This body carries the shaft of an engine coolant pump and closes the chamber in the engine block. Distances run outward from the block's face.

- Block: 85 mm bore and two M8 threads, at radii 81 and 68 mm. Seen from outside, the first is left, 26° below horizontal; the second right, 23° above. A 91 x 5 mm O-ring seals the face.
- Impeller: its disc turns 5 mm inside the block.
- Shaft seal: cup 8 mm deep, sold 0.2 mm over its 34 mm bore; its 39 mm flange seats at 5 mm.
- Bearing: 30 mm across, 39 long, outer end at 76 mm. Its bore must be 0.033 to 0.053 mm under 30, and still grip at 130 °C.
- Pulley: a turning cup, 78 mm inside, surrounds everything beyond 43 mm; its hub starts at 80.

The belt pulls 1,000 N at 66.5 mm, in any direction. Coolant reaches 3 bar. Seepage past the seal must drain downward, clear of the bearing. Yearly need: 60,000.

The bearing must stay tight at 130 °C, so the body is grey cast iron, which grows almost as the steel ring does; aluminium would give up most of the fit. At this volume it is sand-cast round a core, then turned.

The 85 mm pilot stands 4 mm high, 1 mm short of the impeller. Its flank is the inner wall of the O-ring groove, whose 100 mm outer wall holds the 101 mm ring. A depth of 3.6 mm squeezes the ring by 28%.

The flange is 9 mm thick, with 13 at the ears, and a rib runs to each ear. A cored dish keeps the front wall even. The nose tapers to 42 mm, well inside the pulley, and ends 4 mm from its hub. Its root sees about 5 MPa from the belt.

Between the two seats a 47 mm room catches seepage. One 5 mm hole drains it downward and another vents it upward. The bearing's bore has no shoulder; the press tool sets its depth.

The model, in CadQuery:

```python
"""Housing. z = 0 is the block's face and z runs into the block, so the brief's outward distances are negative here.
The first ear is drawn on +x; turning the body by FLANGE_TURN about z brings it to its place on the engine, where +y is up."""

from math import acos, cos, degrees, radians, sin, tan
import cadquery as cq

FLANGE_TURN = -26
BEARING_D = 30
SEAL_SEAT_D = 34
BEARING_FIT = 0.043  # mid-way in the bearing maker's bore for iron, 29.947 to 29.967, which allows for the ring's own tolerance
LEAD_IN, LEAD_ANGLE = 1, 30  # at the mouth of each seat
LEAD_WIDTH = LEAD_IN * tan(radians(LEAD_ANGLE))
DRAFT, HOLLOW_DRAFT, CAST_R, EDGE_R = 2, 10, 4, 1.5
FLANGE_D, FLANGE_T = 108, 9
EARS = [(81, 0), (68, 183)]  # bolt radius and angle: the ears are unequal, so the pump goes on one way only
EAR_D, EAR_T, EAR_BOSS_D, EAR_ROOT_R = 20, 13, 21, 2
BOLT_HOLE_D = 9  # ISO 273 clearance for the engine's M8 bolts
PILOT_D, PILOT_H, PILOT_CHAMFER = 85, 4, 0.8  # centres the pump in the block's bore
GROOVE_D, GROOVE_DEPTH = 100, 3.6  # the engine's 91 x 5 O-ring is 1% larger, so the outer wall holds it; it is squeezed by 28% and fills 73%
GROOVE_CHAMFER, GROOVE_R = 0.5, 0.4
BOWL_D, BOWL_END, BOWL_DROP, BOWL_R, BOWL_DRAFT = 64, -34, 2, 5, 5
NOSE_D, NOSE_DRAFT = 44, 1.5
RIB_W, RIB_REACH, RIB_SLOPE, RIB_R = 10, 54, 48, 3  # one to each ear
NOSE_END = -76
DISH_D, DISH_STEP, MOAT_D, MOAT_FLOOR = 73, -2, 50, -9.5  # a cored dish keeps the wall even
SEAT_FACE, SEAT_FACE_D = -5, 41  # coolant pressure holds the seal's flange on this face
DRAIN_D, DRAIN_FROM, DRAIN_TO, DRAIN_CONE = 47, -15, -27, 45  # cored room that catches seepage
WEEP_D, WEEP_Z, WEEP_ANGLE = 5, -21, -90 - FLANGE_TURN  # weep hole straight down and vent straight up
BEARING_SEAT_D = BEARING_D - BEARING_FIT


def slope(angle):
    return tan(radians(angle))


def polar(r, angle):
    return r * cos(radians(angle)), r * sin(radians(angle))


def turned(*corners):
    """A half section through corners (r, z) or (r, z, fillet radius), revolved about Z."""
    points = [c[:2] for c in corners]
    outline = cq.Sketch().polygon(points + points[:1])
    for r, z, radius in (c for c in corners if len(c) == 3):
        outline = outline.reset().vertices(cq.selectors.NearestToPointSelector((r, z, 0))).fillet(radius)
    return cq.Workplane("XZ").placeSketch(outline.reset()).revolve(360, (0, 0, 0), (0, 1, 0))


def flange_outline(z):
    """The round flange, joined to each ear by two tangents, drawn in by the draft at height z."""
    inset = -z * slope(DRAFT)
    flange_r, ear_r = FLANGE_D / 2 - inset, EAR_D / 2 - inset
    ears = [(reach, angle, degrees(acos((FLANGE_D - EAR_D) / 2 / reach))) for reach, angle in EARS]
    outline = cq.Workplane("XY", origin=(0, 0, z)).moveTo(*polar(flange_r, ears[0][1] - ears[0][2]))
    for (reach, angle, spread), (_, next_angle, next_spread) in zip(ears, ears[1:] + ears[:1]):
        centre = cq.Vector(*polar(reach, angle))
        right, tip, left = (centre + cq.Vector(*polar(ear_r, a)) for a in (angle - spread, angle, angle + spread))
        outline = (
            outline.lineTo(right.x, right.y)
            .threePointArc(tip, left)
            .lineTo(*polar(flange_r, angle + spread))
            .threePointArc(polar(flange_r, angle + 90), polar(flange_r, next_angle - next_spread))
        )
    return outline.close().val()


def housing_body():
    """The outside of the casting behind the flange face: flange, bolt bosses, bowl, nose and ribs."""
    relief = cq.Workplane("XY", origin=(0, 0, -FLANGE_T)).circle(FLANGE_D).extrude(-FLANGE_T)
    for ear in EARS:
        relief = relief.cut(cq.Solid.makeCone(
            EAR_BOSS_D / 2, EAR_BOSS_D / 2 - FLANGE_T * slope(DRAFT), FLANGE_T,
            cq.Vector(*polar(*ear), -FLANGE_T), cq.Vector(0, 0, -1)))
    relief = relief.faces(">Z").edges("%CIRCLE").filter(lambda e: e.radius() < EAR_D).fillet(EAR_ROOT_R)

    narrowing = 2 * -NOSE_END * slope(DRAFT)
    rib = (
        cq.Workplane("XY", origin=((BEARING_D + RIB_REACH) / 2, 0, -FLANGE_T / 2))
        .rect(RIB_REACH, RIB_W)
        .workplane(offset=NOSE_END)
        .rect(RIB_REACH - narrowing, RIB_W - narrowing)
        .loft(ruled=True)
    )
    above_slope = (
        cq.Workplane("XZ")
        .polyline([(0, 0), (RIB_REACH + FLANGE_T / slope(RIB_SLOPE), 0), (0, -FLANGE_T - RIB_REACH * slope(RIB_SLOPE))])
        .close()
        .extrude(RIB_W, both=True)
    )
    rib = rib.intersect(above_slope)
    rib = rib.edges().filter(lambda e: e.Length() > RIB_REACH).fillet(RIB_R)

    # flange, relieved at the back between its bolt bosses
    flange = cq.Workplane(obj=cq.Solid.makeLoft([flange_outline(0), flange_outline(-EAR_T)], True)).cut(relief)
    flange = (
        flange.faces().filter(lambda f: f.BoundingBox().zlen > FLANGE_T / 2)
        .edges().filter(lambda e: e.Center().z < EDGE_R - FLANGE_T)
        .fillet(EDGE_R)
    )
    # bowl and nose, then the ribs over them
    core = flange.union(
        turned((0, 0), (PILOT_D / 2, 0), (PILOT_D / 2, -FLANGE_T), (BOWL_D / 2, -FLANGE_T, CAST_R),
               (BOWL_D / 2 + (BOWL_END + FLANGE_T) * slope(BOWL_DRAFT), BOWL_END, BOWL_R), (NOSE_D / 2, BOWL_END - BOWL_DROP, CAST_R),
               (NOSE_D / 2 + (NOSE_END - BOWL_END) * slope(NOSE_DRAFT), NOSE_END), (0, NOSE_END))
        .rotate((0, 0, 0), (0, 0, 1), 90)
    )
    first, second = (rib.rotate((0, 0, 0), (0, 0, 1), angle) for _, angle in EARS)
    ribs = first.union(second)

    def at_rib_root(edge):
        """Whether the edge is one where a rib meets the rest of the casting."""
        middle = cq.Vertex.makeVertex(*edge.positionAt(0.5).toTuple())
        return all(middle.distance(part.val()) < 0.01 for part in (core, ribs))

    return core.union(ribs).edges().filter(at_rib_root).fillet(RIB_R)


def dish():
    """Corners of the cored dish, from the pilot's top down into the moat round the seal's boss."""
    return [(DISH_D / 2, PILOT_H), (DISH_D / 2 - (PILOT_H - DISH_STEP) * slope(HOLLOW_DRAFT), DISH_STEP, CAST_R), (MOAT_D / 2, MOAT_FLOOR, CAST_R)]


def drain_room(front_r, back_r):
    """Corners of the cored room between the seal's bore and the bearing's."""
    r = DRAIN_D / 2
    return [(front_r, DRAIN_FROM + (r - front_r) * slope(HOLLOW_DRAFT)), (r, DRAIN_FROM, CAST_R),
            (r, DRAIN_TO, CAST_R), (back_r, DRAIN_TO - (r - back_r) * slope(DRAIN_CONE))]


pilot, groove, seal, bearing = (d / 2 for d in (PILOT_D, GROOVE_D, SEAL_SEAT_D, BEARING_SEAT_D))
housing = housing_body()
# pilot and groove
housing = housing.union(
    cq.Workplane("XY").circle(pilot).extrude(PILOT_H).faces(">Z").edges().chamfer(PILOT_CHAMFER)
)
housing = housing.cut(
    turned((pilot, 0), (pilot, -GROOVE_DEPTH, GROOVE_R), (groove, -GROOVE_DEPTH, GROOVE_R),
           (groove, -GROOVE_CHAMFER), (groove + GROOVE_CHAMFER, 0))
)
# dish, seal seat, drain room and bearing seat
housing = housing.cut(
    turned((0, PILOT_H), *dish(), (SEAT_FACE_D / 2, SEAT_FACE),
           (seal + LEAD_WIDTH, SEAT_FACE), (seal, SEAT_FACE - LEAD_IN), *drain_room(seal, bearing),
           (bearing, NOSE_END + LEAD_IN), (bearing + LEAD_WIDTH, NOSE_END), (0, NOSE_END))
)
# bolt holes, weep hole and vent
housing = housing.cut(
    cq.Workplane("XY").pushPoints([polar(*ear) for ear in EARS]).circle(BOLT_HOLE_D / 2).extrude(2 * EAR_T, both=True)
)
housing = housing.cut(
    cq.Workplane(cq.Plane(origin=(0, 0, WEEP_Z), normal=(*polar(1, WEEP_ANGLE), 0)))
    .circle(WEEP_D / 2)
    .extrude(BOWL_D, both=True)
)

result = housing
```
